A hydraulic cylinder swings the head of a glazing robot about an upright pin. Its rod eye sits between two equal arms on the head. Design the arm; at two a machine, the shop makes 240 a year.

In plan, from the pin's axis, x forward and y left:
- Rod eye: at x = 30, y = −186, 56 mm across and 32 mm wide, on a 30 mm pin.
- Hub round the turning pin: 70 mm across.
- Neck's side plate: outer face at y = −40, from x = 30 to 197.
- Head's back plate: rear face at x = 197, reaching out to y = −74.
- Cylinder's rear pivot: at x = −83, y = −190. It stays there while the head turns from 15° right to 90° left.

The cylinder pulls with up to 84 kN and pushes with up to 96 kN, half on each arm. That force should reach the hub directly and not only through the neck's thin side. The arms' pin holes must line up once they are welded in.

Force should run from the eye to three places: the hub, the neck's side and the head's back. One flat outline reaches them all, so the arm is 12 mm S355 plate, laser-cut.

Round the eye it has a 28 mm radius, the same as the rod's. That leaves 13 mm of steel each side of the 30 mm hole: 42,000 / (2 × 13 × 12) = 135 MPa in the pull. With the head turned fully left, the push draws the eye away from the hub and makes it 48,000 / (2 × 13 × 12) = 154 MPa, under half of the 355 at which the plate yields. In the push the pin bears on the plate with 48,000 / (30 × 12) = 133 MPa.

From there one edge runs to the back plate and widens the arm's root. The other runs past the neck's rear corner to the hub, where a 70.4 mm arc fits round it with 0.4 mm of slip for welding. The step along y = −40 lies on the neck's side plate.

The pin hole is bored after welding, so that both arms line up.

The part in build123d (millimetres):

```python
"""Turn lever. It reaches round the neck's side to the hub, which takes the cylinder's pull. The turning pin's axis is at x = 1645, y = 0 here."""

import math
from build123d import *

PLATE = 12
SLIP = 0.4  # a cut hole is this much over the boss that is welded into it
STUB_PIN = 30
TURN_X = 1645
NECK_HUB = 70
TURN_EYE = (1675, -186)
NECK_Y = 40
NECK_SIDE_X = TURN_X + 30
HEAD_BACK_X = 1842
LEVER_HEEL = 20  # the two edges of a lever that run into the hub would meet this far behind the turn pin
TURN_ROD_EYE = (56, 32)
CHEEK_Y = 62
CUT = Mode.SUBTRACT


def closed(runs):
    """A face from runs of one point (a corner), two (a chamfer) or three (an arc), joined by lines."""
    edges = []
    for run, following in zip(runs, runs[1:] + runs[:1]):
        if len(run) > 1:
            edges.append(Edge.make_three_point_arc(*run) if len(run) == 3 else Edge.make_line(*run))
        if (run[-1] - following[0]).length > 1e-6:
            edges.append(Edge.make_line(run[-1], following[0]))
    return Face(Wire(edges))


def around(*circles):
    """A taut line anticlockwise round circles (x, y, r); r is 0 at a corner and negative in a hollow."""
    ways = [math.atan2(b[1] - a[1], b[0] - a[0]) - math.asin((b[2] - a[2]) / math.dist(a[:2], b[:2])) for a, b in zip(circles, circles[1:] + circles[:1])]
    runs = []
    for (x, y, r), enter, leave in zip(circles, ways[-1:] + ways[:-1], ways):
        turn = (leave - enter) % math.tau if r > 0 else -((enter - leave) % math.tau)
        runs.append([Vector(x + r * math.sin(a), y - r * math.cos(a)) for a in ((enter, enter + turn / 2, leave) if r else (0,))])
    return closed(runs)


def holes(d, *points):
    """Cuts round holes in the sketch at hand."""
    with Locations(*points):
        Circle(d / 2, mode=CUT)


with BuildPart() as lever:
    with BuildSketch():
        add(around((*TURN_EYE, TURN_ROD_EYE[0] / 2), (HEAD_BACK_X, -CHEEK_Y - PLATE, 0), (HEAD_BACK_X, -NECK_Y, 0), (NECK_SIDE_X, -NECK_Y, 0), (TURN_X - LEVER_HEEL, 0, 0)))
        holes(NECK_HUB + SLIP, (TURN_X, 0))
        holes(STUB_PIN, TURN_EYE)
    extrude(amount=PLATE)

result = lever.part
```
